A servo motor drives a robot's first axis through a pinion and this wheel, which turns the input of a hollow reducer. The pinion has 20 teeth of module 3, a face 28 mm wide, and runs 156 mm from the wheel's axis. The reducer input offers a 96 mm spigot, 5 mm high, and a flat face with six M6 threads on a 113 mm circle. A fixed 90 mm cable tube passes through the middle. The gear room is 392 mm across and 32 mm deep from that face, and holds oil. The pinion brings up to 70 Nm at about 5,300 rpm, in both directions. The shop cannot grind teeth. 2,000 wheels are made a year.

Centre distance and pinion fix the tooth count: 2 × 156/3 − 20 = 84.

Hardened teeth would distort and need grinding, which the shop cannot do. The wheel is therefore made of 42CrMo4 that is already quenched and tempered, and its teeth are finish-hobbed from the ground bore, so they run true to it.

At peak the tooth force is 70 Nm / 0.03 m = 2.3 kN. On a 25 mm face that is 31 MPa times a form factor of about 2.3, or some 70 MPa. The pinion is 3 mm wider, so small axial errors do not shorten the contact.

The 96 mm bore centres on the spigot and clears the cable tube by 3 mm all round. Six M6 screws carry the 294 Nm by friction, 0.9 kN each, so no key is needed. Their heads are sunk 7 mm and lie below the wheel's face.

CAD program (FreeCAD, mm):

```python
"""A1 wheel."""

import math

import FreeCAD as App
import Part
from FreeCAD import Vector

BACKLASH = 0.08
CLEAR = 6.6
HEAD = 10

module, teeth, width, bore = 3, 84, 25, 96
edge = 0.5
grip = 18
sink = width - grip


def polar(radius, angle):
    return radius * math.cos(math.radians(angle)), radius * math.sin(math.radians(angle))


def circle(diameter, count, start=0):
    return tuple(polar(diameter / 2, start + 360 * k / count) for k in range(count))


def flank(module, teeth, backlash=BACKLASH, head=1):
    """Half a tooth's angle at the root, the pitch circle and the tip, each with its radius."""
    pitch = module * teeth / 2
    base, root = pitch * math.cos(math.radians(20)), pitch - 1.25 * module

    def rolled(r):
        angle = math.acos(base / r)
        return math.tan(angle) - angle

    half = (math.pi * module / 2 - backlash) / (2 * pitch) + rolled(pitch)
    return [(r, math.degrees(half - rolled(r))) for r in (root, pitch, pitch + head * module)]


def toothed(points, teeth):
    """A face of so many teeth with that flank; the first lies on X."""
    edges = []
    for k in range(teeth):
        up, down = ([Vector(*polar(r, 360 * k / teeth + side * a), 0) for r, a in points] for side in (-1, 1))
        following = Vector(*polar(points[0][0], 360 * (k + 1) / teeth - points[0][1]), 0)
        edges += [
            Part.Arc(*up).toShape(),
            Part.LineSegment(up[-1], down[-1]).toShape(),
            Part.Arc(*reversed(down)).toShape(),
            Part.LineSegment(down[0], following).toShape(),
        ]
    return Part.Face(Part.Wire(edges))


wheel = toothed(flank(module, teeth), teeth).extrude(Vector(0, 0, width))

# Chamfered bore
wheel = wheel.cut(Part.makeCylinder(bore / 2, width))
rims = [e for e in wheel.Edges
        if isinstance(e.Curve, Part.Circle)
        and abs(e.Curve.Radius - bore / 2) < 1e-4
        and math.hypot(e.Curve.Center.x, e.Curve.Center.y) < 1e-4]
wheel = wheel.makeChamfer(edge, rims)

# Counterbored screw holes
for x, y in circle(113, 6):
    wheel = wheel.cut(Part.makeCylinder(CLEAR / 2, width, Vector(x, y, 0)))
    wheel = wheel.cut(Part.makeCylinder((HEAD + 2) / 2, sink, Vector(x, y, grip)))

result = wheel
Part.show(result)
```
